Inside the sleeve on top of a tyre changer's column, a 50 x 40 mm steel bar slides in two plastic guides, one at each end. This part backs a guide and passes its load to the sleeve, a flat floor with a folded hood that is lowered over it once this part stands there. The sleeve's room is 114 mm wide and 82 mm high with 4 mm radii in its upper corners, centred on the bar. Seen from the front and measured from the bar's middle, the front guide is held by two M8 screws at (-21, 31) and (21, -31), and the rear one by four M8 studs at (±42, 0) and (±42, 30). The M6 stud of a rubber bumper comes 6 mm through the front guide at (-20, -31). The front guide may press with 4.2 kN. The bar must never rub on steel. One is needed at each end: 1,200 a year.

Front and rear need different threads but the same plate, so I put all six M8 threads and the bumper's hole into one piece and use it at both ends. That gives one drawing and one batch of 1,200, and no two kinds to mix up at the welding bench. The plate still has a right way round: at both ends the bumper's hole goes below the bar and to the left, seen from the front.

It is S235 plate, 8 mm thick, so each M8 thread is one diameter long. It is laser cut, drilled and tapped, then welded in and coated.

The outline is 113.7 x 82 mm, which leaves 0.15 mm a side for the hood to slip over it, and its 5 mm corners clear the hood's bends. It needs no gap in height, as it stands on the floor before the hood comes down on it. The window is 54 x 44 mm: 2 mm free all round the bar, so only the plastic touches it, even when the guide has worn. The bumper's stud ends in an 8 mm hole and needs no thread here.

CAD program (OpenSCAD, mm):

```openscad
// Bulkhead.

$fn = 96;

SIDES = [-1, 1];
WELD_GAP = 0.15;
COLUMN = 120;
HOOD_T = 3;
HOOD_R = 4;
ROOM_H = 82;
ROOM_W = COLUMN - 2 * HOOD_T;
BULKHEAD_T = 8;
FRONT_SCREWS = [[-21, 31], [21, -31]];
REAR_STUDS = [for (s = SIDES, z = [0, 30]) [s * 42, z]];
BUMPER_Z = -31;
WINDOW_PLAY = 4;
BAR_W = 50;
BAR_H = 40;
GUSSET_T = 10;
GUSSET_X = (BAR_W - GUSSET_T) / 2;  // the bumper catches a gusset under the bar, flush with the bar's side

module rounded_rect(w, h, r) {
    offset(r = r)
        square([w - 2 * r, h - 2 * r], center = true);
}

module end_plate(t, side_gap, height, play, screws, d, bumper = 0) {
    translate([0, t, 0])
        rotate([90, 0, 0])
            linear_extrude(height = t)
                difference() {
                    rounded_rect(ROOM_W - 2 * side_gap, height, HOOD_R + 1);
                    square([BAR_W + play, BAR_H + play], center = true);
                    for (p = screws)
                        translate(p)
                            circle(d = d);
                    if (bumper > 0)
                        translate([-GUSSET_X, BUMPER_Z])
                            circle(d = bumper);
                }
}

module bulkhead() {
    end_plate(BULKHEAD_T, WELD_GAP, ROOM_H, WINDOW_PLAY, concat(FRONT_SCREWS, REAR_STUDS), 8, bumper = 8);
}

bulkhead();
```
